- Intermediate gear in a toy robot's foot drive. The same gear serves twice in a row in each foot.
- Datum: the shaft's axis, z = 0 at the end where it is driven.
- Shaft: fixed steel pin, 2 mm. Room along it: 6.1 mm.
- Driven by: a 10-tooth pinion, module 0.5, profile shift +0.4, 10.95 mm away, in the plane z = 0 to 2.6.
- Drives: a 34-tooth gear, module 0.5, shift -0.4, also 10.95 mm away, in the plane z = 3.2 to 5.8.
- Ratio of each stage: 3.4 to 1.
- Worst tooth force: 7 N, with the motor stalled. Top speed: about 2,100 rpm.
- Mates are acetal or this same gear. Greased, and it should run quietly.
- 400,000 a year.

With 400,000 a year and loads of a few newtons, cutting teeth makes no sense; the gear is injection moulded. Nylon runs quietly against the acetal mates. Where two of these gears mesh, nylon meets nylon, and the grease has to cope.

The large wheel has 34 teeth and is 2.6 mm wide. The small one has 10 teeth and runs on to z = 5.8, so it covers the next gear's full width. Ten standard teeth would be undercut at the root. A shift of +0.4, close to the 0.41 that avoids it, keeps them thick. The wheel takes -0.4 to suit.

At 7 N the small teeth see about 7 / (2.6 × 0.5 × 0.3) = 18 MPa, with a form factor of 0.3. Nylon takes that even when damp.

The bore is 2.1 mm, for 0.1 mm of play on the pin. Three gates spread round the web keep the wheel round.

The model, in CadQuery:

```python
"""Step gear."""

import math
import cadquery as cq

CLOSE = 0.1  # play of a moulded bore on a steel pin
MODULE, PINION_Z, GEAR_Z, SHIFT, BACKLASH, FACE = 0.5, 10, 34, 0.4, 0.06, 2.6
SHAFT_D = 2
LEVEL = 3.2
LEAD_IN = 0.3


def cos(degrees):
    return math.cos(math.radians(degrees))


def sin(degrees):
    return math.sin(math.radians(degrees))


def tan(degrees):
    return math.tan(math.radians(degrees))


def polar(r, degrees):
    return r * cos(degrees), r * sin(degrees)


def teeth(count, shift, z0, z1):
    """A gear of 20 degree involute teeth from z0 to z1, with its first tooth on +x."""
    pitch = MODULE * count / 2
    base, tip, root = pitch * cos(20), pitch + MODULE * (0.95 + shift), pitch - MODULE * (1.25 - shift)

    def involute(r):
        a = math.acos(min(base / r, 1))
        return math.degrees(math.tan(a) - a)

    def half(r):
        thick = MODULE * (math.pi / 2 + 2 * shift * tan(20)) - BACKLASH
        return math.degrees(thick / (2 * pitch)) + involute(pitch) - involute(r)

    flank = [root, (root + tip) / 2, tip]
    outline = cq.Workplane("XY", origin=(0, 0, z0))
    for k in range(count):
        middle = 360 * k / count
        rise = [polar(r, middle - half(r)) for r in flank]
        fall = [polar(r, middle + half(r)) for r in reversed(flank)]
        outline = outline.lineTo(*rise[0]) if k else outline.moveTo(*rise[0])
        outline = (
            outline.spline(rise[1:], includeCurrent=True)
            .lineTo(*fall[0])
            .spline(fall[1:], includeCurrent=True)
        )
    return outline.close().extrude(z1 - z0)


result = (
    teeth(GEAR_Z, -SHIFT, 0, FACE)
    .union(teeth(PINION_Z, SHIFT, FACE, LEVEL + FACE))
    # a pivot's bore, with a lead-in
    .faces(">Z")
    .workplane(origin=(0, 0, 0))
    .hole(SHAFT_D + CLOSE)
    .faces("<Z")
    .edges("%CIRCLE")
    .chamfer(LEAD_IN)
)
```
